Two hands turn the screw of a bench book press by this handle. With 100 N from each hand it must give at least 25 N·m, and it must survive 200 N from each.

Heights are from the shoulder on which the handle sits, a 22 mm flat on the screw. Above it stands a 14 mm square, 18.4 mm over its corners and 31 mm long. M12 thread follows from 35 to 51.5 mm, for a washer 4 mm thick and 30 mm across and a nut 12 mm high. These clamp the handle down.

The frame below comes up to 7 mm under the shoulder near the axis and falls to about 40 mm under it at 155 mm out, where knuckles need room. The swept circle may be 420 mm. The piece is on show and handled daily, sometimes with damp hands. We make 1,000 a year.

Long arms are the cheapest way to get torque, so I use most of the swept circle: 364 mm overall, with the thickest part of each grip 155 mm from the axis. Two hands of 100 N give 31 N·m there. The grips swell to 38 mm to fill the palm, and they sit where the frame has fallen away.

The arms narrow to 26 mm. With 200 N at the grip the bending there is 200 N × 105 mm = 21 N·m, only 12 MPa, so painted grey iron is enough. Every section is round, so the piece draws from sand when parted along its axis.

The hub is a 46 mm ball, faced to 34 mm high. That is 3 mm more than the square, so the washer bears on the hub. A 14.5 mm pilot hole is drilled first, slightly wider than the 14.1 mm square, and the broach then cuts only the corners.

The model, in OpenSCAD:

```openscad
// Handle, from the middle of its hub, 17 mm above the screw's shoulder.

$fn = 96;

HANDLE_L = 364;
HUB_D = 46;
HUB_H = 34;
HUB_BLEND = 6;
ARM = [[15, 14.5], [50, 13], [85, 13.5], [120, 16], [155, 19]];  // along, radius
ARM_TANGENTS = [[1, -0.07], [1, 0]];
HUB_SQUARE = 14.1;
HUB_PILOT = 14.5;

function unit(v) = v / norm(v);
function polar(r, a) = r * [cos(a), sin(a)];
function angle(v) = atan2(v.y, v.x);
function size(v) = abs(v.x) + abs(v.y);

// The arm is a cubic spline through ARM, its parameter spaced by the chords.
last = len(ARM) - 1;
chord = [for (i = [0 : last - 1]) norm(ARM[i + 1] - ARM[i])];
rate = [for (i = [0 : last - 1]) (ARM[i + 1] - ARM[i]) / chord[i]];

// End tangents take their length from a parabola through the nearest three points.
start_rate = rate[0]
    + (rate[0] - rate[1]) * chord[0] / (chord[0] + chord[1]);
end_rate = rate[last - 1]
    + (rate[last - 1] - rate[last - 2]) * chord[last - 1]
    / (chord[last - 2] + chord[last - 1]);
start_slope = ARM_TANGENTS[0] * size(start_rate) / size(ARM_TANGENTS[0]);
end_slope = ARM_TANGENTS[1] * size(end_rate) / size(ARM_TANGENTS[1]);

// Slopes at the points give the spline continuous curvature.
function weight(i) = i == 0 ? 0 :
    chord[i - 1] / (2 * (chord[i - 1] + chord[i]) - chord[i] * weight(i - 1));
function partial(i) = i == 0 ? start_slope :
    (3 * (chord[i] * rate[i - 1] + chord[i - 1] * rate[i])
        - chord[i] * partial(i - 1)) * weight(i) / chord[i - 1];
function slope_at(i) = i == last ? end_slope :
    partial(i) - weight(i) * slope_at(i + 1);
slope = [for (i = [0 : last]) slope_at(i)];

// u runs from 0 to last, with a whole number at each point of ARM
function arm_position(u) =
    let (i = min(floor(u), last - 1), s = u - i)
    ARM[i] * (1 + 2 * s) * pow(1 - s, 2)
        + ARM[i + 1] * s * s * (3 - 2 * s)
        + chord[i] * (slope[i] * s * pow(1 - s, 2)
            - slope[i + 1] * s * s * (1 - s));

function arm_tangent(u) =
    let (i = min(floor(u), last - 1), s = u - i)
    unit(6 * s * (1 - s) * (ARM[i + 1] - ARM[i])
        + chord[i] * (slope[i] * (1 - s) * (1 - 3 * s)
            + slope[i + 1] * s * (3 * s - 2)));

// the blend's centre is HUB_BLEND away from both the arm and the ball
function blend_centre(u) =
    let (along = arm_tangent(u))
    arm_position(u) + HUB_BLEND * [-along.y, along.x];

function blend_start(low, high, steps = 60) =
    let (middle = (low + high) / 2)
    steps == 0 ? high :
    norm(blend_centre(middle)) < HUB_D / 2 + HUB_BLEND
        ? blend_start(middle, high, steps - 1)
        : blend_start(low, middle, steps - 1);

// The handle as it is moulded: the whole ball is the stock on its hub.
module handle_casting() {
    tip_steps = $fn / 4;
    arm_steps = 64;
    arc_steps = 16;

    start = blend_start(0, last);
    centre = blend_centre(start);
    on_arm = angle(arm_position(start) - centre);
    on_hub = angle(-centre);
    hub = angle(centre);

    tip = [for (i = [0 : tip_steps])
        let (a = 90 * i / tip_steps)
        [ARM[last].x + (HANDLE_L / 2 - ARM[last].x) * cos(a),
         ARM[last].y * sin(a)]];
    arm = [for (i = [1 : arm_steps])
        arm_position(last + (start - last) * i / arm_steps)];
    blend = [for (i = [1 : arc_steps])
        centre + polar(HUB_BLEND, on_arm + (on_hub - on_arm) * i / arc_steps)];
    ball = [for (i = [1 : arc_steps])
        polar(HUB_D / 2, hub + (90 - hub) * i / arc_steps)];

    side = concat(tip, arm, blend, ball);
    outline = concat(
        side,
        [for (i = [len(side) - 2 : -1 : 0]) [-side[i].x, side[i].y]]
    );

    rotate([0, 90, 0])
        rotate_extrude()
            polygon([for (p = outline) [p.y, p.x]]);
}

module handle() {
    difference() {
        handle_casting();
        for (z = [-HUB_H, HUB_H])
            translate([0, 0, z])
                cube([HUB_D, HUB_D, HUB_H], center = true);
        cylinder(d = HUB_PILOT, h = HUB_D, center = true);
        cube([HUB_SQUARE, HUB_SQUARE, HUB_D], center = true);
    }
}

handle();
```
